A spray drone lands on two horizontal skids of 20 mm aluminium tube. This part closes a tube's end and is what touches the ground.

- It goes over the tube's end and must stay on without screws or glue, yet be replaceable by hand.
- Fittings on the same tube reach 12.5 mm below its axis and must not touch hard ground. The nearest begins 152 mm from the tube's end.
- A full machine landing hard puts 241 N on each of the four ends.
- It meets stubble, concrete, mud, sun and crop chemicals.
- 6,000 a year.

Rubber grips the tube, cushions the landing and seals the end in one piece. EPDM stands sun and weather. The oils and solvents in some crop sprays swell it, and a swollen cap loses its grip, so the caps are rinsed after spraying and one that has gone slack is replaced.

The bore is 19.2 mm, so it stretches 4% over the 20 mm tube. With 54 mm of grip it holds by friction and can still be worked off by hand.

The front part swells to 30 mm. That puts the tube's axis 15 mm above the ground and the fittings 2.5 mm clear of it at rest, with 5 mm of rubber under the tube for the landing. Whether the fittings stay clear in a hard landing, when the rubber gives and the tube bends, is to be tested. Behind the bulb the wall tapers to about 2.4 mm.

A 5 mm end wall closes the tube, rounded by 6 mm so it slides over stubble. Two shallow grooves run round the bulb. It is pressed round a loose mandrel, which forms the bore.

The model, in build123d:

```python
"""Skid cap. Along z from the end of the skid, with two grooves round its bulb."""

from build123d import *

LEG_D = 20
SKID_Z = 15


def outline(plane, points, radius=0.0):
    """A polygon on a plane, its corners rounded."""
    clockwise = sum(a[0] * b[1] - a[1] * b[0] for a, b in zip(points, points[1:] + points[:1])) < 0
    with BuildSketch(plane) as sketch:
        Polygon(*(points[::-1] if clockwise else points), align=None)
        if radius:
            fillet(sketch.vertices(), radius)
    return sketch.sketch


def spin(points, mode=Mode.ADD):
    """Revolves (radius, z) points about z."""
    revolve(outline(Plane.XZ, points), Axis.Z, mode=mode)


r, bore = SKID_Z, LEG_D / 2 - 0.4
grooves = [p for z in (-20, -9) for p in ((r, z - 1), (r - 1.2, z - 0.7), (r - 1.2, z + 0.7), (r, z + 1))]
with BuildPart() as part:
    spin([(bore, -54), (12, -54), (12.4, -46), (r, -26), *grooves, (r, 5), (0, 5), (0, 0), (bore, 0)])
    fillet(part.edges().filter_by(GeomType.CIRCLE).sort_by(Axis.Z)[-1], 6)

result = part.part
```
